We need a seal between a small aluminium vacuum fitting and the plate it screws into. Measure from the fitting's sealing face, z = 0, which is the top of a hexagon 7 mm across flats. The plate's flat face must come to rest at z = 0.5.

An M5 x 0.8 stud passes through the middle. From z = 0 to 0.8 it is undercut to 3.9 mm diameter; from z = 1.1 upward its crests are 5.0 mm and its root is 4.0 mm. The seal goes on over the finished thread, pushed by a sleeve at the bench, and must not fall off before the fitting is mounted.

Tightening clamps it with about 500 N. It holds 90 kPa of vacuum in dry air at room temperature. Each fitting takes one, so 50,000 a year.

A flat ring 0.5 mm thick fills the gap, and 7 mm outside keeps it within the hexagon's flats. PA6 yields enough to seal on machined faces yet carries the clamp: 500 N on the 16.4 mm² of the lower face is about 30 MPa.

The bore has two duties. At 4.7 mm, held to 0.05 mm either way, it is smaller than the crests, so the ring stays in the undercut. A square-edged bore of that size would have to stretch by up to 6% to pass them. A 0.3 mm chamfer underneath opens it to 5.3 mm and leaves a land only 0.2 mm high. That land can dip into the thread's groove on one side while it passes the crest on the other, which I estimate keeps the stretch under 3%.

Injection moulding suits the volume, with the gate on the outer rim to keep both sealing faces clean.

The model, in FreeCAD:

```python
"""Sealing washer. Flat ring between the hexagon and the port's face."""

import FreeCAD as App
import Part
from FreeCAD import Vector

WASHER_D = 7.0
WASHER_BORE = 4.7
WASHER_T = 0.5
WASHER_LEAD_IN = 0.3  # underneath, wider than the crests; the land that it leaves dips into the groove

washer = Part.makeCylinder(WASHER_D / 2, WASHER_T)
washer = washer.cut(Part.makeCylinder(WASHER_BORE / 2, WASHER_T))
bore_edges = [
    e
    for e in washer.Edges
    if isinstance(e.Curve, Part.Circle)
    and abs(e.CenterOfMass.z) < 1e-4
    and abs(e.Curve.Radius - WASHER_BORE / 2) < 1e-4
]
washer = washer.makeChamfer(WASHER_LEAD_IN, bore_edges)

result = washer
Part.show(result)
```
